- Carries the ring magnet of an outer-rotor fan motor, closes its magnetic circuit and passes the torque to a plastic hub.
- Datum: rotor axis; open rim at z = 7.5, closed end toward +z.
- Magnet: 34.36 mm outside, 31 inside, 15.5 high, flush with the rim; the outer edge at its far end is chamfered at 45°, 1.04 mm wide, and rounded into the side at 2 mm radius. It is glued, and must find its depth by itself.
- Hub: touches the cup at 36 mm diameter and on its flat top at z = 27.
- Brass bushing: a 6 mm collar through the closed end, staked over from inside.
- Stator inside: reaches z = 23.2 at 14.4 mm radius.
- Torque: 0.04 N·m at most. Speed: 4,000 rpm.
- Humid air in storage must not rust it.
- 100,000 a year.

The magnet's flux returns through this piece, so it has to be magnetic steel. DC01 sheet, 0.8 mm thick, draws well; zinc plating keeps rust away.

- **Wall:** 36 mm outside and 34.4 inside, which leaves 0.02 mm a side for the magnet's glue.
- **Shoulder:** a 45° cone, 4.7 mm wide, joins wall and top. The magnet's chamfer seats on it, so no fixture is needed to set its depth.
- **Radii:** 2 mm inside, 2.5 times the sheet, so the metal flows without tearing.
- **Height:** 19.5 mm. The blank is about 60 mm across for a 35 mm mean diameter, a ratio of 1.7, so one stroke is enough.
- **Hole:** 6 mm, pierced on the axis. It centres the cup on the bushing, whose collar is staked against the flat inside.

CAD program (FreeCAD, mm):

```python
"""Rotor cup."""

import math
import FreeCAD as App
import Part
from FreeCAD import Vector

HUB_Z = 7.5
CUP_D, CUP_T, CUP_R, CUP_TOP, CUP_SHOULDER = 36, 0.8, 2, 27, 4.7  # the magnet seats in the 45 degree shoulder
COLLAR_D = 6


def upper_circles(shape):
    """Circular edges above the open end of the cup."""
    return [
        e for e in shape.Edges
        if isinstance(e.Curve, Part.Circle) and e.Curve.Center.z > HUB_Z + 0.1
    ]


def cup_form(inset=0):
    """Outside of the rotor cup, or with an inset its inside."""
    form = Part.makeCylinder(CUP_D / 2 - inset, CUP_TOP - inset - HUB_Z, Vector(0, 0, HUB_Z))
    form = form.makeChamfer(CUP_SHOULDER - inset * (2 - math.sqrt(2)), upper_circles(form))
    return form.makeFillet(CUP_R + CUP_T - inset, upper_circles(form))


collar_hole = Part.makeCylinder(COLLAR_D / 2, CUP_TOP + 1)
result = cup_form().cut(cup_form(CUP_T)).cut(collar_hole)
Part.show(result)
```
